This flat member closes the inside of a rover's right side case and carries that side's motor. Coordinates are (x,z): x rearward from midway between the axles, z up from the floor.

- Case: x ±201, z 10 to 104. Its screws come from outside: M3 at (-116,99), (-78,99), (-18,99), (33,98), (±22,21), (±129,21); M4 at (-131,84), (107.5,50).
- Axles: (±53.75,50), (±161.25,50). All but the motor's slide ±2 mm. The inner two carry 42 mm pulleys that pass through; the outer two end here in circlips, 18 mm across their lugs.
- Motor saddle on (53.75,50): 4 mm dowels at z ±28.5, M3 at x ±16 beside them; 6 N m.
- Cross members: M6 at (-103,77), (89,81); M4 at (-135,48).
- Frame posts, 1 mm inboard: M5 at (-70,92), (195,92). A rail joins them, equally near, z 87 to 97.
- Belt guard: M3 at (0,22.5), (0,77.5).
- Switch plate: M3 at (-174,73.4), (-134.5,64.4).
- Rest pin: 4 mm at (-14,83).
- Tray ears: below z 14, x -108 to 146.

Indoors; one a year.

A flat part with many openings suits laser-cut sheet, here 3 mm 5052, with the seats and fitted holes machined afterwards. The outline follows the case, and its lower edge is cut up to z 14 for the tray's ears.

The middle belt needs a window 156.5 x 45 mm, which clears the 42 mm pulleys by 1.5 mm above and below and leaves room for their slide. The outer axles get slots 20 mm high and 24 mm long, so their circlips pass.

The M3 case screws run in clinch nuts. With the frame's posts and rail only 1 mm away, these nuts lie flush in seats 7 mm wide and 1.5 mm deep. The saddle's screws are countersunk from the case side.

The dowel holes are 4.03 mm, a slip fit, because the pins go on into the case. At 57 mm apart, they share the motor's 6 N m as 105 N each.

CAD program (OpenSCAD, mm):

```openscad
/*
Right inner plate.

The brief's (x,z) are X and Y here. The inboard face lies on Z = 0, the face toward the case on Z = -3.
*/

$fn = 180;
eps = 0.01;

CLEAR = [[3, 3.4], [4, 4.5], [5, 5.5], [6, 6.6]];  // clearance holes, ISO 273
SINK = [[3, 6.72], [4, 8.96], [5, 11.2], [6, 13.44]];  // countersinks for ISO 10642
CLINCH_HOLE = [[3, 4.2], [4, 5.4], [5, 6.4]];  // self-clinching nuts
DOWEL_D = 4;  // ISO 2338 m6 pins: the reamed holes that they are pressed into and slip into
DOWEL_SLIP = 4.03;
TYRE_D = 100;
PITCH = 107.5;
AXLE_X = [for (k = [0:3]) (k - 1.5) * PITCH];
AXLE_Z = TYRE_D / 2;
DRIVEN = 2;  // the axle that the motor turns
PLATE_T = 3;
CASE_TOP = 104;
NOSE_R = 40;
SLOPE = 18;
STEP_X = -137;
STEP_R = 3.5;
KNEE_X = 33;
CORNER_R = 3;
HORN_R = 5;
SEAM_W = 1.5;
SEAM_DEPTH = 0.5;
INNER_SEAM_SPANS = [[6, 41], [55, 100]];  // heights of a line milled in the inboard face, which marks off the nose and breaks off round the front rod
BELT_ROOM = 45;
TENSION = 4;  // slide of the undriven housings
CASE_SCREWS = [[-116, 99], [-78, 99], [-18, 99], [KNEE_X, 98]];
CASE_NUT_SEAT = [7, 1.5];  // the case screws' steel nuts lie flush in the inner plate, so that the frame passes them
LOW_SCREW_X = [22, 129];  // behind the tyres
LOW_SCREW_Z = 21;
ISLAND_AT = [PITCH, AXLE_Z];
SIDE_SCREWS = [[-131, 84], ISLAND_AT];
POST_BOLT_Z = 92;
BAR_X = 89;
BAR_D = 12;
TUBE_AT = [-103, 77];
ROD_AT = [-135, 48];
ROD_THREAD = 4;
AXLE_HOLE = 20;
GUARD_SCREW_Z = 27.5;
SHEET_T = 2;
TRAY_Z = 12;
EAR_X = [-108, 146];  // the tray's ears lie flat in a rebate under each side member
EAR_PLAY = 1;
REBATE_R = 3.5;
FLOOR = TRAY_Z + SHEET_T;
BRACKET_H = 65;
BRACKET_LEG = 8;
BRACKET_SCREW_X = 16;
POST = 10;
FRAME_X = [-75, 200];
POST_X = [FRAME_X[0] + POST / 2, FRAME_X[1] - POST / 2];
DECK_Z = POST_BOLT_Z - POST / 2 - SHEET_T;
REST_AT = [-14, DECK_Z - DOWEL_D / 2];
BAR_AT = [BAR_X, POST_BOLT_Z - (POST + BAR_D) / 2];
LIMIT_AT = [-154.5, 73.4];
SETTER_SLOTS = [[-19.5, 0], [20, -9]];

function around(radius, angle, centre = [0, 0]) = centre + radius * [cos(angle), sin(angle)];

function shifted(points, by) = [for (p = points) p + by];

// A point of the sloping top over an end axle, from where the slope touches the nose's circle.
function on_slope(axle, along) =
    around(along, SLOPE, around(NOSE_R, 90 + SLOPE, [AXLE_X[axle], AXLE_Z]));

// The point of that slope at a given x.
function slope_at(axle, x) = on_slope(axle, (x - on_slope(axle, 0)[0]) / cos(SLOPE));

function both_sides(xs, y) = [for (s = [-1, 1], x = xs) [x, s * y]];

function corners(x, y) = both_sides([-x, x], y);

function at_motor(points) = shifted(points, [AXLE_X[DRIVEN], AXLE_Z]);

function arc(radius, from, to, centre) =
    let (n = ceil($fn * abs(to - from) / 360))
    [for (i = [0:n]) around(radius, from + (to - from) * i / n, centre)];

// The arc that rounds a corner between its two neighbours.
function rounded(before, corner, after, radius) =
    let (
        u = (before - corner) / norm(before - corner),
        v = (after - corner) / norm(after - corner),
        half = acos(u * v) / 2,
        centre = corner + (u + v) / norm(u + v) * radius / sin(half),
        start = corner + u * radius / tan(half) - centre,
        from = atan2(start[1], start[0]),
        turn = -sign(cross(u, v)) * (180 - 2 * half)
    )
    arc(radius, from, from + turn, centre);

CASE_HOLES = concat(CASE_SCREWS, [for (s = [-1, 1], x = LOW_SCREW_X) [s * x, LOW_SCREW_Z]]);
POST_HOLES = [for (x = POST_X) [x, POST_BOLT_Z]];
GUARD_HOLES = [for (s = [-1, 1]) [0, AXLE_Z + s * GUARD_SCREW_Z]];
BRACKET_DOWELS = both_sides([0], (BRACKET_H - BRACKET_LEG) / 2);
BRACKET_SCREWS = corners(BRACKET_SCREW_X, (BRACKET_H - BRACKET_LEG) / 2);
SETTER_HOLES = shifted(SETTER_SLOTS, LIMIT_AT);

module side_outline() {
    front = [AXLE_X[0], AXLE_Z];
    rear = [AXLE_X[3], AXLE_Z];
    step = slope_at(0, STEP_X);
    dip = on_slope(3, 0);
    horn = slope_at(3, AXLE_X[3] + NOSE_R);
    step_top = [STEP_X, CASE_TOP];
    knee = [KNEE_X, CASE_TOP];
    polygon(concat(
        rounded(on_slope(0, 0), step, step_top, STEP_R),
        [step_top, knee],
        rounded(knee, dip, horn, 2 * CORNER_R),
        rounded(dip, horn, around(NOSE_R, 0, rear), HORN_R),
        arc(NOSE_R, 0, -90, rear),
        arc(NOSE_R, 270, 90 + SLOPE, front)
    ));
}

module tray_rebate() {
    translate([(EAR_X[0] + EAR_X[1]) / 2, FLOOR / 2])
        offset(r = REBATE_R)
            square([EAR_X[1] - EAR_X[0] + EAR_PLAY, FLOOR - 2 * REBATE_R], center = true);
}

module slot(length, d) {
    hull()
        for (s = [-1, 1])
            translate([s * length / 2, 0])
                circle(d = d);
}

module nose_seam(spans) {
    for (span = spans)
        hull()
            for (y = span)
                translate([STEP_X, y])
                    circle(d = SEAM_W);
}

module holes(points, d) {
    for (p = points)
        translate(p)
            circle(d = d);
}

module inner_plate_blank() {
    difference() {
        side_outline();
        tray_rebate();
        translate([0, AXLE_Z])
            slot(PITCH + TENSION, BELT_ROOM);  // the middle belt passes, with its pulleys
        for (x = [AXLE_X[0], AXLE_X[3]])
            translate([x, AXLE_Z])
                slot(TENSION, AXLE_HOLE);
        holes([TUBE_AT, BAR_AT], lookup(6, CLEAR));
        holes(POST_HOLES, lookup(5, CLEAR));
        holes(concat(GUARD_HOLES, SETTER_HOLES), 3);
        holes(SIDE_SCREWS, lookup(4, CLINCH_HOLE));
        holes([REST_AT], DOWEL_D);
        holes(at_motor(BRACKET_DOWELS), DOWEL_SLIP);
        holes(at_motor(BRACKET_SCREWS), lookup(3, CLEAR));
        holes([ROD_AT], lookup(ROD_THREAD, CLEAR));
        holes(CASE_HOLES, lookup(3, CLINCH_HOLE));
    }
}

// 90 degree countersinks in the face toward the case
module countersinks(points, d) {
    for (p = points)
        translate([p[0], p[1], -PLATE_T - eps])
            cylinder(h = d / 2 + eps, r1 = d / 2 + eps, r2 = 0);
}

difference() {
    translate([0, 0, -PLATE_T])
        linear_extrude(PLATE_T)
            inner_plate_blank();
    countersinks(at_motor(BRACKET_SCREWS), lookup(3, SINK));
    countersinks([ROD_AT], lookup(ROD_THREAD, SINK));
    translate([0, 0, -CASE_NUT_SEAT[1]])
        linear_extrude(CASE_NUT_SEAT[1] + eps)
            holes(CASE_HOLES, CASE_NUT_SEAT[0]);
    translate([0, 0, -SEAM_DEPTH])
        linear_extrude(SEAM_DEPTH + eps)
            nose_seam(INNER_SEAM_SPANS);
}
```
